Two plastic frame members of a small robot meet end to side, and this piece ties them together. Take the M3 screw in the crosswise member as datum. The second M3 screw is 20 mm away, in the lengthwise member. Both screws go through the same flat plane.

The piece lies in a channel 6.2 mm wide and enters the crosswise member through an opening of 6.2 x 2.25 mm. A small crush rib at each end of the opening's width leaves 5.92 mm between the rib tips. Customers should also be able to use it in other builds, where the screws are 10 or 15 mm apart.

Allow for 70 N along it in a head-on crash. It is used indoors. We need 1,000 a year.

A flat strip does this job. It is 6 mm wide and 2 mm thick, so it passes the 6.2 x 2.25 mm opening with 0.25 mm of play over its thickness. Across its width it flattens each crush rib by 0.04 mm, so it is pushed in by hand and sits centred. At 26 mm long it has 3 mm beyond each end hole centre.

One hole is round, 3.2 mm, and fixes the datum screw. The other is a slot whose centres run from 20 mm down to 8 mm away, which covers the 10, 15 and 20 mm spacings.

The weakest section is beside the slot: (6 − 3.2) × 2 = 5.6 mm². At 70 N that is 12.5 MPa, so aluminium 5052-H32 is ample and needs no plating. At 1,000 a year a die would not pay, so the strip is laser cut. The corners are rounded to 1 mm for handling.

CAD program (build123d, mm):

```python
"""Long bracket. The origin is midway between the end hole centres, on one flat face.
The datum screw's round hole is at x = +10; the slot's centres run from x = -10 to x = 2."""

from build123d import *

SLOT_PITCH = 10
HOLE = 3.2  # M3 clearance
STRIP_W, STRIP_T = 6, 2  # the strip's width and thickness
CORNER_R = 1
LONG_SPAN, LONG_OVAL = 2 * SLOT_PITCH, 12


def oval(ends):
    """An M3 adjusting hole along x between two centres."""
    with BuildSketch() as hole:
        with Locations((sum(ends) / 2, 0)):
            SlotCenterToCenter(ends[1] - ends[0], HOLE) if ends[1] > ends[0] else Circle(HOLE / 2)
    return hole.sketch


span = LONG_SPAN
slot = LONG_OVAL

holes = [oval((-span / 2, slot - span / 2)), oval((span / 2, span / 2))]
with BuildPart() as part:
    with BuildSketch():
        RectangleRounded(span + STRIP_W, STRIP_W, CORNER_R)
        add(holes, mode=Mode.SUBTRACT)
    extrude(amount=STRIP_T)

result = part.part
```
